- Lid over the setting dial and test slide of an overload relay. The scale must be readable with the lid shut. It opens 90° by finger and stays shut by itself.
- Datum (mm): hinge axis and the left wall of the cover's recess.
- Recess: floor 0.9 below the axis, front edge 21.5 ahead of it, rear wall 1.2 behind it, open on the right at 13.0. The cover's face lies 1.6 above the axis.
- Left pivot hole: 1.6 round, 1.2 deep.
- Right pivot hole: 1.6 round, in a cheek 11.8 to 12.9 from the wall, with a 0.9 mouth upward. The cheek's foot starts 1.5 ahead of the axis.
- Catch: a window in the left wall, 19.6 to 21.2 ahead of the axis, upper edge 0.4 above it.
- Seal: a staple 1.1 × 2.4 stands 10.5 to 11.6 from the wall, 18.8 ahead. Its 1.2 eye, centred 0.4 above the axis, takes 0.7 wire over the lid.
- Cabinet air up to 55 °C; 200,000 a year.

Clear polycarbonate, injection moulded in a polished tool, keeps the scale visible and is tough enough for a moulded spring.

The plate is 1.1 mm thick. Its top then lies 0.2 mm above the axis and leaves 0.8 mm of the staple's eye open for the 0.7 mm seal wire. A 1.5 × 2.8 mm window lets the staple through.

An 0.8 mm slit frees a finger along the left edge, 1.1 mm thick and 2.2 mm high. Its nib overlaps the catch by 0.5 mm. About 7.1 mm from the root, this strains the finger 1.5 × 1.1 × 0.5/7.1² = 1.6%. The nib's sloping back lets go at an estimated 4 N.

The pivots are 1.5 mm round with flats 1.1 mm apart. With the flap upright the flats snap through the 0.9 mm mouth; with it shut, the full 1.5 mm lies across the mouth and cannot leave.

A tab on the right edge rises 4.4 mm above the plate for the finger.

CAD program (FreeCAD, mm):

```python
"""Flap, shut. The solid has y = z = 0 on the hinge axis, with the front toward -y; x = 0 lies 9.5 mm left of the recess's left wall.

The Y and Z positions below are the relay's, in which the axis lies at HINGE_Y, HINGE_Z; only NIB_Z counts from the plate's underside.
"""

import math

import FreeCAD as App
import Part
from FreeCAD import Vector

DRAFT = 0.55
WALL = 1.2
RIB = 1.0
PLAY = 0.2
BARB = 0.6
WIDTH = 45
HALF = WIDTH / 2
RECESS_X, RECESS_Y, RECESS_Z = 9.5, (29.8, 52.5), 62.5
HINGE_Y, HINGE_Z, HINGE_D, HINGE_FLATS, CHEEK_X = 51.3, 63.4, 1.5, 1.1, 21.3
TAB_Y, TAB_Z, FLAP_T = (40.3, 49.6), 68, 1.1
LATCH_Y, LATCH_T, LATCH_H, LATCH_GAP = 38, 1.1, 2.2, 0.8  # a sprung finger, rooted here, keeps the flap shut
NIB_Y, NIB_Z = (30.3, 31.5), (0.9, 1.3)  # its 56 degree back holds about 4 N
EYE_X = (20, 21.1)
EYE_Y = 32.5
EYE_D = 1.2


def about(middle, size):
    return middle - size / 2, middle + size / 2


def pad(x, y, z):
    """A block over the spans x, y and z."""
    return Part.makeBox(x[1] - x[0], y[1] - y[0], z[1] - z[0], Vector(x[0], y[0], z[0]))


left, low, front = RECESS_X + 0.1, RECESS_Z - HINGE_Z, RECESS_Y[0] + PLAY - HINGE_Y
tab, finger = [y - HINGE_Y for y in TAB_Y], left + LATCH_T
top, tab_top = low + FLAP_T, TAB_Z - HINGE_Z

# The tab narrows upwards; the wedge narrows along y, so it is stood up
inset = (tab_top - top) * math.tan(math.radians(DRAFT))
grip = Part.makeWedge(
    HALF - WALL, top, -tab[1], -tab[1] + inset, HALF - WALL + inset,
    HALF, tab_top, -tab[0], -tab[0] - inset, HALF - inset,
).rotated(Vector(0, 0, 0), Vector(1, 0, 0), 90)
ends = [e for e in grip.Edges if e.CenterOfMass.z > tab_top - 0.01 and e.Length < WALL]
grip = grip.makeFillet(0.6, ends)

plate = pad((left, HALF), (front, tab[1]), (low, top))
latch = pad((left, finger), (front, tab[1] - RIB), (low, low + LATCH_H))

nib_y = [y - HINGE_Y for y in NIB_Y]
corners = [(left, low), (left, low + NIB_Z[1]), (left - BARB, low + NIB_Z[0])]
outline = Part.makePolygon([Vector(x, nib_y[0], z) for x, z in corners + corners[:1]])
nib = Part.Face(outline).extrude(Vector(0, nib_y[1] - nib_y[0], 0))

# Knuckle and pivots: one in a blind hole, one in the sprung cheek, which its flats pass only with the flap open
length = CHEEK_X - 0.1 - left
start = Vector(left, 0, low)
end = Vector(left, -math.sqrt(low**2 - top**2), top)
arc = Part.Arc(start, Vector(left, -low, 0), end).toShape()
strip = Part.makePolygon([end, Vector(left, tab[1], top), Vector(left, tab[1], low), start])
knuckle = Part.Face(Part.Wire([arc] + strip.Edges)).extrude(Vector(length, 0, 0))

out = WALL - 0.1
pivots = Part.makeCylinder(HINGE_D / 2, length + 2 * out, Vector(left - out, 0, 0), Vector(1, 0, 0))
pivots = pivots.common(pad((0, WIDTH), about(0, 2 * HINGE_D), about(0, HINGE_FLATS)))

flap = plate.multiFuse([grip, latch, nib, knuckle, pivots])
flap = flap.cut(pad((finger, finger + LATCH_GAP), (front, LATCH_Y - HINGE_Y), (low, top)))
flap = flap.cut(pad((EYE_X[0] - PLAY, EYE_X[1] + PLAY), about(EYE_Y - HINGE_Y, 2 * (EYE_D + PLAY)), (low, top)))

result = flap.removeSplitter()
Part.show(result)
```
